A satellite's propellant tank lies across a flat deck on two supports; please design the support. The tank is a titanium cylinder, 90 mm across, with its axis 50 mm above the deck. That axis is the datum. The supports stand 20 mm to each side of the tank's middle, and the straight part of the tank ends 34.5 mm from the middle. The deck has clearance holes for M4 screws at 38 mm to each side of the axis, with 7.5 mm of thread to spare above it. A half-round strap closes over the tank; its ears come down to the axis's height, with M4 screws at 54 mm to each side, and it has to clamp. A wheel housing starts 62 mm from the axis. Full, the tank with its fittings weighs about 1 kg and sees 24 g in any direction. Four supports a year.

At 24 g the tank pulls with about 1 × 24 × 9.81 = 235 N, some 120 N for each support, so stiffness and room for threads decide more than strength. I cut the cradle from 10 mm 6061 plate with a half-round seat of 45 mm radius. A bent sheet bracket would be lighter but would touch the thin tank on an edge.

The plate is 118 mm wide, which keeps 3 mm off the wheel housing and leaves 14 mm beside the tank for the strap's screws. Its top face is 0.2 mm below the tank's axis, so the strap closes on the tank before it can land on the cradle.

All four M4 holes are 11 mm deep. The lower two have about 26 mm of metal above the deck, and under the tank 5 mm remain. The bottom corners carry nothing and are cut off by 12 mm.

The part in CadQuery (millimetres):

```python
"""Tank cradle. About the tank's axis, y up."""

import cadquery as cq

TAP_DEPTH = 9
FRAME = 12
DECK_TOPS = (66, 179)
THRUST_Z = 116
TANK_R = 45
CRADLE_T = 10
CRADLE_HALF = 59
CRADLE_FOOT = 38
STRAP_SCREW = 54
STRAP_GAP = 0.2

depth = THRUST_Z - DECK_TOPS[0]
tank = cq.Workplane("XY").circle(TANK_R).extrude(CRADLE_T, both=True)
foot_holes = (
    cq.Workplane("XZ", origin=(0, -depth, 0))
    .pushPoints([(-CRADLE_FOOT, 0), (CRADLE_FOOT, 0)])
    .circle(4 / 2)
    .extrude(-(TAP_DEPTH + 2))
)
strap_holes = (
    cq.Workplane("XZ", origin=(0, -STRAP_GAP, 0))
    .pushPoints([(-STRAP_SCREW, 0), (STRAP_SCREW, 0)])
    .circle(4 / 2)
    .extrude(TAP_DEPTH + 2)
)
cradle = (
    cq.Workplane("XY", origin=(0, -depth, 0))
    .box(2 * CRADLE_HALF, depth - STRAP_GAP, CRADLE_T, centered=(True, False, True))
    .edges("|Z and <Y")
    .chamfer(FRAME)
    .cut(tank)
    .cut(foot_holes)
    .cut(strap_holes)
)

result = cradle
```
